- Carries the lower run of a cable chain along a moving bridge.
- Datum: a T-slot for M3 nuts in the beam's vertical face, and the line of the chain's anchor screws.
- The chain is 40 mm wide. Its centre lies 31.5 mm out from the beam's face, and its underside 35 mm below the slot's centre.
- Two M4 screws from above anchor the chain's fixed end, 20 mm apart across the chain.
- From the anchor the chain lies flat for up to 865 mm, then bends upward and back.
- Room along the beam: a clamp stands 130 mm behind the anchor, and a sensor on the same slot begins 879 mm ahead of it.
- Load: about 1 kg of chain and cables, shaken at 2 m/s², and now and then a hand's 50 N.
- 200 a year.

A long angle is enough: a wall against the beam and a floor under the chain. It is 1.5 mm DC01, bent once. At 900 mm it starts 30 mm behind the anchor and ends 870 mm ahead, so the chain is supported until it lifts into its bend.

The floor is 51.5 mm wide and ends flush with the chain's outer side. The wall rises 6 mm past the slot's centre. Four M3 screws, 280 mm apart, hold it to nuts in the slot, so the beam needs no drilling.

A hand's 50 N at the floor's edge bends the corner with 2,600 N mm. Spread over some 150 mm of length, that is about 46 MPa.

An M4 thread would have only two turns in 1.5 mm, so clinch nuts take the anchor screws. The tray is too long for the drum: its edges are broken by hand on the flat blank, before bending and powder coating.

The part in FreeCAD (millimetres):

```python
"""Chain tray, placed as in the printer: y runs ahead along the beam, z up.
The beam's face lies at x = 128.5, the slot's centre at z = 407, the anchor screws at y = -400."""

import math

import FreeCAD as App
import Part
from FreeCAD import Vector

HOUSING_Z = 266
SKIN = 1.5
EDGE_BREAK = 0.3
MODULE = 65
HALF = MODULE / 2
TEE_Z = 49
SHOE = (76, 102, 5)
Y_MODULE_Z = HOUSING_Z + SHOE[2]
TABLE_H = 87
GANTRY_X = 161
X_MODULE_Z = Y_MODULE_Z + TABLE_H
CHAIN_W = 40
CHAIN_SCREWS = 20
X_CHAIN_X = 97
X_CHAIN_FIXED = -400
X_CHAIN_Z = 372
CHAIN_TRAY_Y, CHAIN_TRAY_SCREWS = (-430, 470), (-400, -120, 160, 440)
UP = Vector(0, 0, 1)
FRONT = Vector(1, 0, 0)
FAR = Vector(0, 1, 0)
CLEAR = {3: 3.4, 4: 4.5, 5: 5.5, 6: 6.6}
CLINCH_HOLE = {3: 4.2, 4: 5.4}


def grid(dx, dy, centre=(0, 0)):
    """The corners of a hole pattern: four, or two if one pitch is 0."""
    return sorted({(centre[0] + i * dx / 2, centre[1] + k * dy / 2) for i in (-1, 1) for k in (-1, 1)})


def holes(points, way, d, depth):
    """Cylinders to cut, sunk from the points against the given way."""
    return [Part.makeCylinder(d / 2, depth, p, way * -1) for p in points]


def folded(points, t):
    """Section of sheet with one square bend to the left.
    The points run along one face, the metal lies on their left; inside radius t."""
    start, corner, end = points
    along = (corner - start).normalize()
    up = (end - corner).normalize()
    centre = corner + (up - along) * (2 * t)

    def bend(r):
        return centre - up * r, centre + (along - up) * (r / math.sqrt(2)), centre + along * r

    outer, inner = bend(2 * t), bend(t)
    end_back, start_back = end - along * t, start + up * t
    edges = [
        Part.LineSegment(start, outer[0]),
        Part.Arc(*outer),
        Part.LineSegment(outer[2], end),
        Part.LineSegment(end, end_back),
        Part.LineSegment(end_back, inner[2]),
        Part.Arc(*inner[::-1]),
        Part.LineSegment(inner[0], start_back),
        Part.LineSegment(start_back, start),
    ]
    return Part.Face(Part.Wire([e.toShape() for e in edges]))


def bent_along_y(points, t, y0, y1):
    return folded([Vector(x, y0, z) for x, z in points], t).extrude(FAR * (y1 - y0))


def break_edges(shape, t, size):
    """Chamfers both sides of the cut faces, in sheet t thick. Size 0 leaves them as they come off the laser."""
    def across(edge):
        return abs(edge.Length - t) < 0.001

    if not size:
        return shape
    edges = [edge for face in shape.Faces if any(map(across, face.Edges)) for edge in face.Edges if not across(edge)]
    return shape.makeChamfer(size, edges)


X_CHAIN_FIXINGS = grid(CHAIN_SCREWS, 0, (X_CHAIN_X, X_CHAIN_FIXED))
edge_break = EDGE_BREAK

wall, floor = GANTRY_X - HALF, X_CHAIN_Z - SKIN
tray = bent_along_y([(X_CHAIN_X - CHAIN_W / 2, floor), (wall, floor), (wall, X_MODULE_Z + TEE_Z + 6)], SKIN, *CHAIN_TRAY_Y)
tray = break_edges(tray, SKIN, edge_break)
tray = tray.cut(holes([Vector(wall, y, X_MODULE_Z + TEE_Z) for y in CHAIN_TRAY_SCREWS], FRONT, CLEAR[3], SKIN))
tray = tray.cut(holes([Vector(x, y, X_CHAIN_Z) for x, y in X_CHAIN_FIXINGS], UP, CLINCH_HOLE[4], SKIN))

result = tray
Part.show(result)
```
